The robot arm on our cart carries a camera, and it needs a fixed mark from which to find the cart's own position. Design the plate that makes this mark.

It lies flat on the deck, a 20 mm steel plate painted black. Its centre is 46 mm from the deck's edge, and it can be fixed from above only. The camera looks straight down and wants a light square at least 50 mm across with crisp edges. The plate must not shift or turn once it has been taught. Chips and coolant land on it and are wiped off with a rag, so keep it low and leave no sharp corners. One per cart, 60 a year.

The camera sees an outline, so the outline is the part. A 60 mm square gives it 10 mm more than it needs and stays 16 mm inside the deck's edge. Laser cutting 2 mm DC01 sheet gives straight, repeatable edges with no tool to pay for, and white powder coat stands out on the black deck.

The corners have a 3 mm radius, so a rag does not catch, while most of each side stays straight for the camera to fit a line to.

Two M5 screws go into the deck through 5.5 mm holes, 22 mm from the centre both ways, on one diagonal. That puts them 62 mm apart, as far as the square allows with 5 mm of metal left outside each hole, so the plate cannot turn. The middle stays clear.

The model, in FreeCAD:

```python
"""Marker plate."""

import FreeCAD as App
import Part
from FreeCAD import Vector

SHEET = 2
MARKER = 60
MARKER_SCREWS = [(-22, -22), (22, 22)]
CLEAR = {2.5: 2.9, 3: 3.4, 4: 4.5, 5: 5.5, 6: 6.6, 8: 9, 10: 11}


def holes(shape, d, points, depth):
    return shape.cut([Part.makeCylinder(d / 2, depth, Vector(x, y, 0)) for x, y in points])


plate = Part.makeBox(MARKER, MARKER, SHEET, Vector(-MARKER / 2, -MARKER / 2, 0))
corners = [e for e in plate.Edges if e.BoundBox.ZLength > SHEET / 2]
plate = plate.makeFillet(3, corners)

result = holes(plate, CLEAR[5], MARKER_SCREWS, SHEET)
Part.show(result)
```
